- Needed: 100 a year, for the right-hand side only.
- Job: the hard nose of a hollow HDPE side float on a rescue craft. It meets the water and the knocks of handling first, and is coloured like the yellow deck.
- Datum: x outboard from the craft's centre plane, y aft, z up. The float's end face is at y = 201, its middle at z = 150.
- Section there: two crowned faces of 440 mm radius and a round tip of 22 mm radius. It runs from about x = 320 to 380, and is about 60 mm high inboard.
- Under its end the float is cut back to a flat seat at z = 136, from y = 201 to 233. One M5 insert opens downward there, at x = 343, y = 217, threaded 9.5 mm deep.
- The float's moulding shrinkage scatters by 1 %.
- The cap may stand up to 15 mm ahead of the float.
- Sea water, sun, sand.

The float's end is a curved section that differs for left and right, and 100 a year of each hand doesn't call for a mould. I print it in PA12, which is tough enough for knocks, then seal and paint it to match the deck.

It is an 8 mm end plate of the float's own section, with a 3 mm radius on its front edge, except inboard. A tongue runs 28 mm back under the float and fills the seat, so the underside stays fair. The seat is 32 mm long, and the spare 4 mm clears the moulding's rounded corner.

One M5 × 12 screw holds it from below, out of sight. Its head sits in an 11.5 mm counterbore that leaves 4 mm of nylon, so 8 mm of thread enters the insert. The 6.2 mm hole gives 0.6 mm of play each way for the float's shrinkage.

The face has two curved slots, 5 mm wide, and between them a rounded bar that stands 3.5 mm proud. The slots stop about 5 mm short of the plate's inboard edge. If they ran 4 mm further inboard, they would leave only about 1.3 mm of nylon there, which is too thin for knocks.

The model, in CadQuery:

```python
"""Starboard front cap. The wing is the float.

Here x points to port: the port cap is built first and then mirrored, so this one lies at negative x.
"""

import math
import cadquery as cq

BOND = 0.1  # gap between the end plate and the float's end face; the cap is not glued
WING_Z, WING_FRONT = 150, 201
WING_HALF, WING_CROWN_X, WING_CROWN_R, WING_TIP_R = 35, 258, 440, 22  # half thickness, and the arcs of the lens section
WING_WAIST = [(185, -3), (260, -9), (390, -14), (550, -22), (670, -11), (770, -4), (835, -4), (888, -13)]  # y, shift of the tip
WING_ROOT = [(322, 150), (318, 255), (306, 345), (287, 410), (269, 458), (250, 520), (241, 590), (241, 680), (241, 900)]
CAP, CAP_TONGUE, CAP_SEAT = 8, 28, 14  # thickness; length of its tongue under the wing, and the tongue's face below the middle
CAP_SCREW_X, CAP_HOLE = 343, (6.2, 11.5)  # hole and counterbore
CAP_SLOT = [(328, 18.3), (338, 16.5), (357, 12.5)]  # x, and height over the middle; the first x leaves about 5 of nylon inboard
CAP_SLOT_WIDTH, CAP_BAR_X, CAP_BAR = 5, 339.5, (37, 15)
TRACK_WALL = 4


def fair(points, steps):
    """Points along the cubic spline that a row of control points guides."""
    beyond = lambda a, b: tuple(2 * p - q for p, q in zip(a, b))
    guides, out = [beyond(points[0], points[1]), *points, beyond(points[-1], points[-2])], []
    for k in range((len(points) - 1) * steps + 1):
        span = min(k // steps, len(points) - 2)
        t = k / steps - span
        weights = ((1 - t) ** 3, 3 * t**3 - 6 * t * t + 4, -3 * t**3 + 3 * t * t + 3 * t + 1, t**3)
        out.append(tuple(sum(w * c for w, c in zip(weights, axis)) / 6 for axis in zip(*guides[span : span + 4])))
    return out


def slab(y0, y1, z0=0, z1=400):
    return cq.Workplane("XY", origin=(-450, y0, z0)).box(900, y1 - y0, z1 - z0, centered=False)


def wing_section(y, shift):
    """The lens: two crowned faces and a round tip, closed inboard of the hull's side."""
    cx, cz = WING_CROWN_X + shift, WING_HALF - WING_CROWN_R
    angle = math.acos(-cz / (WING_CROWN_R - WING_TIP_R))
    top = [(cx + WING_CROWN_R * math.sin(a), cz + WING_CROWN_R * math.cos(a)) for a in (-0.1, 0.1, angle)]
    bottom = [(px, -pz) for px, pz in top]
    nose = (top[-1][0] + WING_TIP_R * (1 - math.sin(angle)), 0)
    return (
        cq.Workplane("XZ", origin=(0, y, WING_Z))
        .moveTo(*top[0])
        .threePointArc(top[1], top[2])
        .threePointArc(nose, bottom[2])
        .threePointArc(bottom[1], bottom[0])
        .close()
        .val()
    )


def wing_blank():
    """The wing's lens, trimmed along the hull's side and shoulder, longer than wing and caps."""
    root = fair(WING_ROOT, 3)
    lens = cq.Solid.makeLoft([wing_section(y, shift) for y, shift in fair(WING_WAIST, 2)])
    outline = (
        cq.Workplane("XY")
        .spline(root)
        .lineTo(420, root[-1][1])
        .lineTo(420, root[0][1])
        .close()
        .extrude(250)
    )
    return cq.Workplane(obj=lens).intersect(outline)


def cap_slot(outer):
    """A curved slot with round ends, above the middle."""
    half = CAP_SLOT_WIDTH / 2
    points = [cq.Vector(x, z) for x, z in CAP_SLOT]
    arc = cq.Edge.makeThreePointArc(*points)
    ways = [(p - arc.arcCenter()).normalized() * half for p in points]
    a = [p + way for p, way in zip(points, ways)]
    b = [p - way for p, way in zip(points, ways)]
    return (
        cq.Workplane("XZ", origin=(0, outer, WING_Z))
        .moveTo(a[0].x, a[0].y)
        .threePointArc(a[1], a[2])
        .threePointArc(points[2] + arc.tangentAt(1) * half, b[2])
        .threePointArc(b[1], b[0])
        .threePointArc(points[0] - arc.tangentAt(0) * half, a[0])
        .close()
        .extrude(-CAP)
    )


def cap_bar(outer):
    """The raised bar between the slots."""
    end, r = CAP_BAR[0] / 2, CAP_BAR[1] / 2
    flat, diagonal = end - r, r * math.sqrt(0.5)
    bar = (
        cq.Workplane("XY", origin=(CAP_BAR_X, outer + 4, WING_Z))
        .moveTo(-end, 0)
        .threePointArc((-flat - diagonal, diagonal), (-flat, r))
        .lineTo(flat, r)
        .threePointArc((flat + diagonal, diagonal), (end, 0))
        .close()
        .revolve(360, (0, 0), (1, 0))
    )
    return bar.intersect(slab(outer - 10, outer + 1))


def wing_cap():
    """An end plate of the wing's section, with a tongue that is screwed to the wing from below."""
    inner, outer = WING_FRONT - BOND, WING_FRONT - CAP
    seat = WING_Z - CAP_SEAT
    cap = wing_blank().intersect(slab(outer, WING_FRONT + CAP_TONGUE))
    cap = cap.faces("<Y").edges("not <X").fillet(3)
    cap = cap.cut(slab(inner, WING_FRONT + 50, seat))

    slot = cap_slot(outer)
    cap = cap.cut(slot).cut(slot.mirror("XY", (0, 0, WING_Z)))
    cap = cap.union(cap_bar(outer))

    screw = cq.Workplane("XY", origin=(CAP_SCREW_X, WING_FRONT + CAP_TONGUE / 2 + 2, seat - 30))
    cap = cap.cut(screw.circle(CAP_HOLE[0] / 2).extrude(31))
    return cap.cut(screw.circle(CAP_HOLE[1] / 2).extrude(30 - TRACK_WALL))


result = wing_cap().mirror("YZ")
```
